- Protects three motor leads where they pass from a robot's drive into its hollow body.
- The hole is Ø26 and runs through an 18 mm aluminium foot, then a cast wall 21.6 mm thick at its flat part and up to 27 mm toward a corner.
- Measure lengths from the foot's face on the motor side.
- Leads: 8, 6 and 4.5 mm thick. They are threaded from the motor side one after another; the first has a 16 mm connector insert on its end, the second a 12 mm one, the third a board plug less than 10 mm wide.
- The leads don't move in service, but the head shakes at every pick.
- Warm, dry surroundings beside a motor.
- Needed: 900 a year.

Both metal edges of the hole could chafe the leads, so the hole gets a soft lining: NBR tube, sawn to length and glued in. The shape is a plain tube, so a mould would add nothing.

The bore has to pass the connectors. The 16 mm insert goes through alone. The 12 mm insert then passes beside the 8 mm lead, which takes 20 mm. A 23 mm bore does both and leaves a 1.5 mm wall in the Ø26 hole. Beside the 8 and 6 mm leads it still has a round space of 14 mm, enough for the third lead's board plug. The three leads side by side need 18.5 mm.

The length is 47 mm: 1 mm proud of the foot, 18 mm through it, 27 mm through the wall at its thickest and 1 mm proud inside. A 41 mm sleeve would just cover the wall's inner edge at the flat part. Toward the corner it would end up to 5 mm short and leave the metal edge bare. Laying the leads toward the flat side is no cure, as nothing holds them there while the head shakes.

At the flat part the sleeve stands 6.4 mm out of the wall. The leads turn upward there, and the 6 mm lead would meet the sleeve's rim. The designer of the leads is therefore asked to start all three bends 5 mm farther into the body.

The part in build123d (millimetres):

```python
"""Cable sleeve. Z = 0 is its end inside the body; the foot's face on the motor side lies 1 mm below its upper end."""

from build123d import *

WINDOW_D = 26
CABLE_SLEEVE = (23, 47)  # bore and length of its rubber lining; the leads go in from the motor's side, slim end first


def half_section(points, rounds=()):
    """A turned piece's half section from (r, z) corners; (r, z, radius) is reached by an arc. rounds: (r, z, radius) of filleted corners."""
    with BuildSketch(Plane.XZ) as section:
        with BuildLine():
            for a, b in zip(points, [*points[1:], points[0]]):
                RadiusArc(a[:2], b[:2], -b[2]) if len(b) > 2 else Line(a[:2], b[:2])
        make_face()
        for r, z, radius in rounds:
            fillet(section.vertices().sort_by_distance((r, z, 0))[0], radius)
    return section.sketch


def bush_section(bore, outside, z0, z1, edge=0):
    a, b, e = bore / 2, outside / 2, edge
    return [(a + e, z0), (b - e, z0), (b, z0 + e), (b, z1 - e), (b - e, z1), (a + e, z1), (a, z1 - e), (a, z0 + e)] if e else [(a, z0), (b, z0), (b, z1), (a, z1)]


with BuildPart() as sleeve:
    revolve(half_section(bush_section(CABLE_SLEEVE[0], WINDOW_D, 0, CABLE_SLEEVE[1])), Axis.Z)

result = sleeve.part
```
